A brake coil of 2,700 turns, in enamelled wire of 0.28 mm, needs a carrier to be wound on and to insulate it from the iron. Carrier and coil drop into a ring groove with diameters of 69 and 98 mm and a depth of 28 mm, and are then potted in epoxy. Both wire ends must come out at the rim near the groove's open side, where they are spliced to the cable in a side pocket, and the starting end must not lie across the layers. The coil runs at 99 V DC and reaches 125 °C or more. Make 3,000 a year.

Thin walls, heat and this volume point to injection moulding, in PA6-GF30. The bore is 69.4 mm with half a degree of draft, and the flanges reach 96.6 mm, so the piece drops into the groove with play for the resin. At 27 mm high it stays 1 mm inside the groove.

Room for wire decides the walls. The barrel is about 1.2 mm thick, and the flanges 1.7 and 1.3 mm, each 0.3 mm thinner at the rim so that the mould's slides draw out. That leaves about 12 x 24 mm. The copper needs 2,700 x 0.0616 = 166 mm², or 57% of the room, which asks for neat layers.

The starting end goes through a 1.5 mm hole at the foot of the thicker flange and runs to the rim in a channel, 0.6 mm deep, on the flange's outside. It never touches the upper layers.

CAD program (FreeCAD, mm):

```python
"""Coil former."""

from math import radians, tan
import FreeCAD as App
import Part
from FreeCAD import Vector

groove_in = 34.5
former_h, former_wall, former_play, former_draft, former_r = 27, 1.2, 0.2, 0.5, 48.3
lower_flange, upper_flange, flange_taper = 1.7, 1.3, 0.3
channel_w = 1.5
channel_depth = 0.6
splice_angle = 9
barrel_r = groove_in + former_play + former_wall + former_h * tan(radians(former_draft)) / 2


def turned(points):
    """A solid of revolution with the outline (radius, z)."""
    outline = Part.makePolygon([Vector(r, 0, z) for r, z in points + points[:1]])
    return Part.Face(outline).revolve(Vector(0, 0, 0), Vector(0, 0, 1), 360)


def winding_room(rim):
    """The room between the former's flanges, out to the radius rim."""
    taper, floor, top = flange_taper * (rim - barrel_r) / (former_r - barrel_r), lower_flange, former_h - upper_flange
    room = turned([(barrel_r, floor), (rim, floor - taper), (rim, top + taper), (barrel_r, top)])
    inner_edges = [
        e for e in room.Edges if isinstance(e.Curve, Part.Circle) and abs(e.Curve.Radius - barrel_r) < 1e-6
    ]
    return room.makeFillet(former_wall / 2, inner_edges)


start_x = barrel_r + channel_w
start_hole = Part.makeCylinder(channel_w / 2, lower_flange, Vector(start_x, 0, 0))
channel = Part.makeBox(former_r - barrel_r, channel_w, channel_depth, Vector(start_x, -channel_w / 2, 0))

bore = groove_in + former_play
result = turned(
    [(bore + former_h * tan(radians(former_draft)), 0), (former_r, 0), (former_r, former_h), (bore, former_h)]
)
result = result.cut(winding_room(former_r))
for tool in (start_hole, channel):
    result = result.cut(tool.rotated(Vector(0, 0, 0), Vector(0, 0, 1), -splice_angle))

Part.show(result)
```
